Beside a vehicle's steering gear sits a limit switch whose terminals need protection from grease and stray tools. Take the middle of the switch's top face as datum, x pointing away from the gear. The switch is 16 mm wide in x and 28 long in y, and its top stands 8.3 mm over the steel plate that carries it. Two M3 screws pass down through it at (5.15, 11.1) and (−5.15, −11.1). The plugged wires reach out to x 13.

The gear's tooth tips pass at x −14, and a greased pinion turns with its tips at y −35. The switch's roller, at (−17, 14), has to move freely. One is needed per vehicle wheel, 400 a year.

The switch's own two screws can hold a cover, so a flat lid with two 3.4 mm holes is most of the job. I laser-cut it from 1.5 mm DC01, bend it once and paint it.

The lid is 25 mm wide, from x −9 to 16. That covers the wire plugs with 3 mm to spare and stays 5 mm from the passing gear teeth. The roller lies outside its edge and moves freely.

Grease comes mainly from the pinion, so the end on that side is bent down as a shield. Its outer face is at y −28, about 7 mm from the pinion's tips. The leg reaches 8 mm below the switch's top and stops 0.3 mm above the plate. If it touched, the screws would clamp the leg and leave the switch loose. The inside bend radius is 1.5 mm, equal to the sheet, and the free end's corners are rounded to 2 mm.

CAD program (CadQuery, mm):

```python
"""Right switch cover."""

import cadquery as cq

CLEARANCE = {3: 3.4, 4: 4.5, 5: 5.5, 6: 6.6, 8: 9}
SWITCH_SCREWS = [(5.15, -11.1), (-5.15, 11.1)]  # V-type micro switch: holes 22.2 x 10.3
SWITCH_COVER_SIZE, SWITCH_COVER_AT, SWITCH_COVER_T = (25, 44), (3.5, 6), 1.5
SWITCH_COVER_BEND, SWITCH_COVER_LEG = 1.5, 8  # its end toward the pinion is bent down


def make_switch_cover():
    (width, length), (x, y) = SWITCH_COVER_SIZE, SWITCH_COVER_AT
    start, end = y - length / 2, y + length / 2
    bend = end - SWITCH_COVER_BEND - SWITCH_COVER_T
    cover = (
        cq.Workplane("YZ", origin=(x - width / 2, 0, 0))
        .moveTo(start, 0)
        .lineTo(bend, 0)
        .tangentArcPoint((bend + SWITCH_COVER_BEND, -SWITCH_COVER_BEND), relative=False)
        .lineTo(end - SWITCH_COVER_T, -SWITCH_COVER_LEG)
        .lineTo(end, -SWITCH_COVER_LEG)
        .lineTo(end, -SWITCH_COVER_BEND)
        .tangentArcPoint((bend, SWITCH_COVER_T), relative=False)
        .lineTo(start, SWITCH_COVER_T)
        .close()
        .extrude(width)
        .edges("|Z and <Y")
        .fillet(2)
    )
    holes = (
        cq.Workplane("XY")
        .pushPoints(SWITCH_SCREWS)
        .circle(CLEARANCE[3] / 2)
        .extrude(SWITCH_COVER_T)
    )
    return cover.cut(holes)


result = make_switch_cover().mirror("XZ")
```
